For a two-door kitchen freezer, the cold-side skin of the post between the doors:

- Before they are lined, the door openings are 1,218 mm high and stand 100 mm apart. Plastic profiles line them, each with a lip reaching 8 mm in over the post, on the foam side of this skin.
- Two slotted shelf posts are screwed on, centred 26 mm either side of the middle. Their 4.2 mm sheet-metal screws sit 15.5 mm either side of each shelf post's centre, at 93 and 1,133 mm above the bottom of the opening.
- Each shelf post carries three shelf corners, at worst 133 N each.
- Rigid foam is poured against the hidden face and bonds to it.
- It lives at about -20 °C beside food, and is washed when the cabinet is thawed.
- Yearly need: 3,000.

Load and washing matter here; magnetism doesn't. I use 0.6 mm 304 stainless, laser-cut flat.

The strip is 100 x 1,218 mm, the full width and height of the post. It covers the profiles' 8 mm lips on both sides, so the foam is closed in without a fold that would carry heat forward.

Eight 3.2 mm pilot holes take the shelf-post screws. The outer four screws sit 26 + 15.5 = 41.5 mm from the middle and reach out to 43.6 mm, while the profiles' lips begin at 50 - 8 = 42 mm, so with holes in the sheet alone each screw would run 1.6 mm into a lip. Once the foam has set, I have these four holes drilled on through the lips at 3.2 mm, with the sheet as the guide, before the shelf posts are screwed on. The drill takes 41.5 + 1.6 - 42 = 1.1 mm off the lip's edge there and leaves 6.9 mm behind the sheet; the screw's thread then cuts only 0.5 mm into the plastic. Three corners at 133 N put 400 N on one shelf post, or 100 N on each of its four screws. Bearing on the sheet is 100 / (4.2 x 0.6) = 40 MPa, which thin stainless takes easily. The foam bonded behind keeps the sheet from buckling between the screws, so it needs no ribs.

The part in CadQuery (millimetres):

```python
"""Mullion back. The origin is the middle of the face against the foam, 609 mm above the bottom of the opening; +y is up."""

import cadquery as cq

THIN = 0.6
PILOT = 3.2
WALL = 58
DOOR_Z = 499
DOOR_H = 1334
DOOR_TOP = DOOR_Z + DOOR_H
DOOR_MID = DOOR_Z + DOOR_H / 2
FLOOR_Z = DOOR_Z + WALL
LINTEL_Z = DOOR_TOP - WALL
MULLION = 100
OPEN_H = LINTEL_Z - FLOOR_Z
PILASTER_Z = 590
PILASTER_L = 1160
PILASTER_W = 42
SIDES = (-1, 1)  # left, right

PILASTER_HOLES = [(s * (PILASTER_W / 2 - 5.5), z) for s in SIDES for z in (60, PILASTER_L - 60)]
PILASTER_SCREWS = [(s * 26 + x, PILASTER_Z + z - DOOR_MID) for s in SIDES for x, z in PILASTER_HOLES]

back = (
    cq.Workplane("XY")
    .box(MULLION, OPEN_H, THIN, centered=(True, True, False))
    .faces(">Z")
    .workplane()
    .pushPoints(PILASTER_SCREWS)
    .hole(PILOT)  # the outer four are drilled on through the profiles' lips after foaming
)

result = back
```
